Neighbouring poles of a 480 V transfer switch need a wall between them that comes away with the clear end cover, so that the lugs can be reached. The standard asks for 25.4 mm through air and 50.8 mm over surfaces between phases. The contacts should stay visible.

Heights are from the steel deck, distances outward from the crossbar's shaft:
- cover: underside 177 up, from 32 behind to 255 out
- crossbar: sweeps to 145 up and 43 out
- insulating wall of the contact block: top 82 up, outer end 177 out; its groove is 3.4 wide and 12 deep, from 57 to 167 out
- sensing leads: cross the deck at about 188 out, up to 21 high
- lugs: end 249 out; load lugs of neighbouring poles are 27 apart

Arcs and their gas occur beside it. Each source also has one on the outer side of its first pole, so 4,800 are needed a year.

Load lugs stand only 27 mm apart, so a sheet between them guards the gap if a cable or screw stands proud. A flat 3 mm sheet of clear, flame-retardant polycarbonate does this and keeps the poles in view. It is routed to its outline and cemented by its top edge under the end cover, so it lifts off with it.

Each step of the outline follows a neighbour. Over the crossbar the lower edge stays 148 mm up, 3 mm above the sweep. Next, a tongue 108 mm long enters the block's groove and ends 1 mm above its bottom. This closes the straight way over the wall from 58 to 166 mm out, where the contacts part. The way stays open where the crossbar passes, and through a 4 mm slot at each end of the tongue.

Beyond the block the sheet drops between the lugs to 1 mm above the deck. An arch, 26 mm high, lets the sensing leads through. The outer edge lies 253 mm out, 4 mm past the lugs. Rounded corners at the tongue help it find the groove.

The part in FreeCAD (millimetres):

```python
"""Phase barrier. Cemented under the end cover. It enters a groove of the block's wall, and reaches over the crossbar and down between the lugs.

y runs outward from the middle of the switch, with the crossbar's shaft at y = 205.
z runs up from the wall behind the cabinet, with the top of the deck at z = 20."""

import math

import FreeCAD as App
import Part
from FreeCAD import Vector

SHEET = 1.5  # steel of the deck and of the cabinet's back, 16 gauge
FOOT_H = 5
FLOOR = FOOT_H + SHEET
SPACER_H = 12
BASE_Z = FLOOR + SPACER_H
DECK = BASE_Z + SHEET
RAIL_Z = 197
COVER_SEAM = 172
BARRIER_T, BARRIER_END, BARRIER_NOTCH = 3, 458, (254, 168)
BARRIER_ARCH = (410, 46)  # over the sensing leads
BLOCK_FRONT = 382
WALL_TOP = 102
BARRIER_GROOVE = (262, 372, 12)


def outline(x, points):
    """A polygon of (y, z) points at x, with square corners; a corner with a third number is rounded to that radius."""
    corners = [Vector(x, p[0], p[1]) for p in points]
    edges, ends = [], []
    for i, p in enumerate(points):
        corner = corners[i]
        radius = p[2] if len(p) == 3 else 0
        back = (corners[i - 1] - corner).normalize()
        ahead = (corners[(i + 1) % len(corners)] - corner).normalize()
        first, last = corner + back * radius, corner + ahead * radius
        if radius:
            middle = corner + (back + ahead) * (radius * (1 - math.sqrt(0.5)))
            edges.append(Part.Arc(first, middle, last).toShape())
        ends.append((first, last))
    for (_, a), (b, _) in zip(ends, ends[1:] + ends[:1]):
        edges.append(Part.LineSegment(a, b).toShape())
    return Part.Face(Part.Wire(Part.sortEdges(edges)[0]))


start, end, deep = BARRIER_GROOVE
(y, z), low, front = BARRIER_NOTCH, WALL_TOP - deep + 1, BLOCK_FRONT + 1
profile = outline(-BARRIER_T / 2, [(COVER_SEAM + 2, RAIL_Z), (COVER_SEAM + 2, z, 3), (y, z, 4), (y, WALL_TOP + 4), (start + 1, WALL_TOP + 4, 3.5),
                                   (start + 1, low, 3), (end - 1, low, 3), (end - 1, WALL_TOP + 4, 3.5), (front, WALL_TOP + 4, 3.5),
                                   (front, BARRIER_ARCH[1], 3), (*BARRIER_ARCH, 6), (BARRIER_ARCH[0], DECK + 1, 3),
                                   (BARRIER_END, DECK + 1, 3), (BARRIER_END, RAIL_Z)])
barrier = profile.extrude(Vector(BARRIER_T, 0, 0))

result = barrier
Part.show(result)
```
